- Holds a steel ballast bar under a pool cleaner's head.
- Datum: the tubes' middle line. "Along" runs up it, at 44° to the pool's floor, from where it crosses the foot's upright axis; "out" is square to it toward the underside.
- Head: curved belly, about 50 mm out at 72 along and 44 mm out at 144 along, with a keel 4 mm wide and 1 mm high down its middle.
- Ballast: 22 x 22 x 67 mm, 0.26 kg, centred 66.3 mm out. It goes in from the upper end.
- Collar: sits round the head from 144 along upward, 2.3 mm proud of the belly.
- Lid: closes the upper end at 144 along and clears the collar by 0.2 mm. It has two toes on the head side, 8 mm wide at 14 mm pitch, which slide in under the collar's rim and reach 2.6 mm below the mouth, and one 2.9 mm thread-forming screw 89 mm out, reaching 10.5 mm deep.
- Knocks throw the ballast along the tubes with up to 30 N.
- Must flood and drain; chlorine, sun.
- 20,000 a year.

A plain open box can be drawn straight off a core, so this is a two-plate ASA moulding parted at its mouth. It is 72 mm long and 44 mm wide with 2.5 mm walls. The side toward the head follows the belly with 0.1 mm for cement, and a groove over the keel locates it while the joint sets.

The floor is at 74.5 along, so the 67 mm bar ends 2.5 mm below the mouth. Four ribs leave a 22.4 mm square for it. They centre the bar and leave room around it for bedding adhesive, which takes the 30 N before the lid does.

The screw gets a 9.5 mm boss, 12 mm long, on the underside, outside the ballast's room. Its pilot hole is 2.3 mm. A notch in the mouth takes the lid's toes. Four 4 mm holes in the floor let water in and out, but they lie at the low end, so air must leave at the mouth. Without a vent, its only way out there is through the notch and the 0.2 mm gap between lid and collar. Once wet, such a gap can hold back 2 x 0.072 / 0.0002 = 720 Pa, or 73 mm of water, and the mouth stands only about 70 mm above the lowest holes. The box could thus keep air that works against the ballast. So the mouth's rim has a vent notch in one side wall, 4 mm wide, 3 mm deep and centred 43 mm out; it draws with the mould. With 14 mm of edge round 12 mm², it holds back at most 0.072 x 0.014 / 0.000012 = 84 Pa, or 9 mm, so only a little air can stay under the lid.

Nor could the whole box drain through one hole. The ribs reach the walls and stand 50 mm high on the floor, so once adhesive fills their gaps to the bar, three of the four corners around it would be cut off from the hole and keep their water. Each corner thus has its own hole, 14.5 mm to the side of the middle: two are 73.5 mm out and two 59 mm out. They draw with the mould too.

The model, in CadQuery:

```python
"""Weight box."""

from math import radians, tan
import cadquery as cq

WALL, DRAFT, DEEP_DRAFT = 2.5, 0.6, 1
GLUE_GAP = 0.1
RUN_GAP = 0.3
KNEE, WAIST, COLLAR_START, HEAD_END = 26, 110, 144, 152
BARREL = [(-50, -28, 57.5, 35), (KNEE, 0, 57.5, 30.5), (WAIST, 0, 44.4, 29), (COLLAR_START, 0, 44, 28.6), (HEAD_END + 1, 0, 43, 27.6)]
OVAL = [(1, 0), (1, 1), (0.55, 1.1), (-0.55, 1.1), (-1, 1), (-1, 0)]  # control points of half a full oval
KEEL_H = 1
SPINE_HALF = 2
BOX_START, BOX_HALF, BOX_EDGE, BOX_CROWN, BOX_CORNER = 72, 22, 81, 84, 2
LID_BOSS_AT = 89
LID_BOSS_D = 9.5
LID_BOSS_H = 12
LID_PILOT_D = 2.3
RIB_T = 1.3
TOE_T = 2.3
TOE_W = 8
TOE_PITCH = 14
BALLAST_SIDE = 22
BALLAST_AT = 66.3
FLOOD_HOLES, FLOOD_HOLE_D = [(73.5, 14.5), (73.5, -14.5), (59, 14.5), (59, -14.5)], 4  # one for each corner between the ribs
RIM_VENT_AT, RIM_VENT_W, RIM_VENT_DEPTH = 43, 4, 3  # lets the air out at the mouth


def slope(depth, draft=DRAFT):
    return depth * tan(radians(draft))


def oval(at, middle, height, width):
    """A full oval across the tubes."""
    return cq.Wire.assembleEdges([
        cq.Edge.makeBezier([cq.Vector(way * height * u - middle, -way * width * v, at) for u, v in OVAL])
        for way in (1, -1)
    ])


def barrel(inset=0):
    """The head's body, whose belly the box lies on; a negative inset grows it. z is along, x is out."""
    sections = [oval(at, middle, height - inset, width - inset) for at, middle, height, width in BARREL]
    return cq.Workplane(obj=cq.Solid.makeLoft(sections, True))


def barrel_height(at):
    (a, _, high_a, _), (b, _, high_b, _) = next(pair for pair in zip(BARREL, BARREL[1:]) if at <= pair[1][0])
    return high_a + (high_b - high_a) * (at - a) / (b - a)


def seam_strip(inner, outer, start, end):
    """A strip along the barrel's belly, between two heights above its skin."""
    stations = (start, WAIST, end)
    return [(barrel_height(at) + inner, at) for at in stations] + [(barrel_height(at) + outer, at) for at in stations[::-1]]


def box_outline(at, inset):
    """The box's section: flat sides and a crowned underside; the head's belly cuts its fourth side."""
    half, edge = BOX_HALF - inset, BOX_EDGE - inset
    outline = (
        cq.Workplane("XY", origin=(0, 0, at))
        .moveTo(edge, half)
        .lineTo(20, half)
        .lineTo(20, -half)
        .lineTo(edge, -half)
        .threePointArc((BOX_CROWN - inset, 0), (edge, half))
        .close()
    )
    return outline.val().fillet2D(BOX_CORNER, outline.vertices(">X").vals())


def box_body(inset, start, end):
    """Box and lid are widest where they meet."""
    sections = [box_outline(at, inset + slope(abs(at - COLLAR_START), DEEP_DRAFT)) for at in (start, end)]
    return cq.Workplane(obj=cq.Solid.makeLoft(sections, True))


def lid_lug(height, neck):
    """The round boss for the lid's screw, with a neck to the box; it runs down from the mouth."""
    mouth = cq.Workplane("XY", origin=(LID_BOSS_AT, 0, COLLAR_START))
    reach = LID_BOSS_AT - BOX_CROWN + 1.2
    boss = mouth.circle(LID_BOSS_D / 2).extrude(-height, taper=DRAFT)
    return boss.union(
        cq.Workplane("XY", origin=(LID_BOSS_AT - reach / 2, 0, COLLAR_START))
        .rect(reach, neck)
        .extrude(-height, taper=DRAFT)
    )


def box_pocket():
    """The ballast's room, with four ribs that hold it.."""
    floor, grip = BOX_START + WALL, BALLAST_SIDE / 2 + 0.2
    ribs = (
        cq.Workplane("XY", origin=(BALLAST_AT, 0, floor))
        .polarArray(grip + 16 / 2, 0, 360, 4)
        .rect(16, RIB_T + 2 * slope(50))
        .extrude(50, taper=DRAFT)
    )
    return (
        box_body(WALL, floor, COLLAR_START)
        .faces("<Z").edges().fillet(0.6)
        .cut(barrel(-WALL))
        .cut(ribs)
    )


def box_skin():
    # A groove locates the box on the head's keel
    groove = (
        cq.Workplane("XZ")
        .polyline(seam_strip(-2, KEEL_H + GLUE_GAP, BOX_START - 1, COLLAR_START))
        .close()
        .extrude(2 * SPINE_HALF, both=True)
        .intersect(
            cq.Workplane("XY", origin=(0, 0, COLLAR_START))
            .rect(2 * BOX_EDGE, 2 * (SPINE_HALF + GLUE_GAP))
            .extrude(BOX_START - 1 - COLLAR_START, taper=-DRAFT)
        )
    )
    return (
        box_body(0, BOX_START, COLLAR_START)
        .cut(barrel(-GLUE_GAP))
        .cut(groove)
        .union(lid_lug(LID_BOSS_H, LID_BOSS_D / 2))
    )


def box_openings():
    """The lid screw's pilot hole, the notch for the lid's toes, the air vent, and the holes that flood and drain the box."""
    pilot = (
        cq.Workplane("XZ", origin=(LID_BOSS_AT, 0, COLLAR_START))
        .polyline([(0, 0), (LID_PILOT_D / 2 + 0.3, 0), (LID_PILOT_D / 2, -0.3), (LID_PILOT_D / 2 - 0.1, -LID_BOSS_H), (0, -LID_BOSS_H)])
        .close()
        .revolve(360, (0, 0, 0), (0, 1, 0))
    )
    notch = (
        cq.Workplane("XY", origin=(BALLAST_AT / 2, 0, COLLAR_START))
        .rect(BALLAST_AT, TOE_PITCH + TOE_W + 1)
        .extrude(-TOE_T - 2 * RUN_GAP, taper=3)
    )
    # The vent goes through one side wall only, under the lid's edge
    vent = (
        cq.Workplane("XY", origin=(RIM_VENT_AT, BOX_HALF - WALL / 2, COLLAR_START))
        .rect(RIM_VENT_W, WALL + 1)
        .extrude(-RIM_VENT_DEPTH, taper=3)
    )
    flood = (
        cq.Workplane("XY", origin=(0, 0, BOX_START))
        .pushPoints(FLOOD_HOLES)
        .circle(FLOOD_HOLE_D / 2)
        .extrude(WALL)
    )
    return pilot.union(notch).union(vent).union(flood)


def make_weight_box():
    return box_skin().cut(box_pocket()).cut(box_openings())


result = make_weight_box()
```
